An air cylinder with a barrel 60 mm square, its long edges rounded to 5.5 mm, lies under a mounting plate, its axis 34 mm below the plate's underside. It is bolted up only at its front end, and when it pushes, the barrel tips and bears down with up to 520 N at this support, 104 mm behind the bolted face. The support hangs from the plate, which offers M6 clearance holes at 54 and 98 mm each side of the axis and 6 mm pin holes at 84 mm each side. It has to fit between two beams whose inner faces are 230 mm apart and which reach 80 mm down. The cylinder is already in place when the support is fitted from below. Twelve a year.

Because the support comes up from below, I make it a U that is open at the top. The cut-out is 61 mm wide, which leaves 0.5 mm each side of the barrel, and its floor lies 64 mm down, exactly under the barrel.

The part is milled from 12 mm 6061 plate. It is 228 mm wide and 78 mm deep, so it clears both beams by 1 mm and stays above their lower faces. Its top edge takes four M6 threads, 15 mm deep, and two press holes for pins.

Under the barrel a strip 14 mm deep remains. Across the 61 mm gap, 520 N bends it with 4.0 N·m, or about 10 MPa. The load is small, so the lower corners are cut off at a slant and a triangular window opens each side. The thinnest strut, 6.5 × 12 mm, carries half the load at 3.3 MPa.

CAD program (CadQuery, mm):

```python
"""Web, drawn lying flat: y = 0 is its top edge, against the plate's underside, with y pointing up to the plate; x = 0 is the cylinder's axis, and z runs along the barrel."""

import cadquery as cq

PITCH = {3: 0.5, 4: 0.7, 5: 0.8, 6: 1, 8: 1.25, 10: 1.5}
DOWEL = 6
DOWEL_HOLE = 16
PRESS = 0.02  # twice the scatter of pin and reamer
DOWEL_SEAT = DOWEL - PRESS
WEB_T = 12
WEB_W = 228
WEB_H = 78
WEB_TAPER = 50
WEB_SCREWS, WEB_DOWELS, WEB_THREAD = (-98, -54, 54, 98), (-84, 84), 15  # one round dowel and one diamond pin locate a web
WEB_WINDOW = [(37, -22, 6), (108, -22, 5), (37, -77, 6)]
SPREAD_Z = -34
BARREL_W = 60


def prism(corners, start, end):
    """Extrudes an outline through corners (x, y) or (x, y, radius) between two heights."""
    body = cq.Workplane("XY", origin=(0, 0, start)).polyline([c[:2] for c in corners]).close().extrude(end - start)
    for x, y, radius in (c for c in corners if len(c) > 2):
        corner = cq.selectors.NearestToPointSelector((x, y, (start + end) / 2))
        body = body.edges("|Z").edges(corner).fillet(radius)
    return body


def tapped(body, points, d, depth):
    """Blind threads, drilled three pitches deeper."""
    return body.pushPoints(points).cboreHole(d - PITCH[d], d, depth, depth + 3 * PITCH[d])


WEB_OUTLINE = [(WEB_W / 2, 0), (BARREL_W / 2 + 0.5, 0), (BARREL_W / 2 + 0.5, SPREAD_Z - BARREL_W / 2, 5.5), (-BARREL_W / 2 - 0.5, SPREAD_Z - BARREL_W / 2, 5.5),
               (-BARREL_W / 2 - 0.5, 0), (-WEB_W / 2, 0), (-WEB_W / 2, WEB_TAPER - WEB_H), (-WEB_TAPER, -WEB_H), (WEB_TAPER, -WEB_H), (WEB_W / 2, WEB_TAPER - WEB_H)]

web = prism(WEB_OUTLINE, -WEB_T / 2, WEB_T / 2)
window = prism(WEB_WINDOW, -WEB_T / 2, WEB_T / 2)
web = web.cut(window).cut(window.mirror("YZ"))

# the top edge, with local y along the web's x
top = cq.Workplane("ZX")
web = tapped(web.copyWorkplane(top), [(0, x) for x in WEB_SCREWS], 6, WEB_THREAD)
web = web.copyWorkplane(top).pushPoints([(0, x) for x in WEB_DOWELS]).hole(DOWEL_SEAT, DOWEL_HOLE)

result = web
```
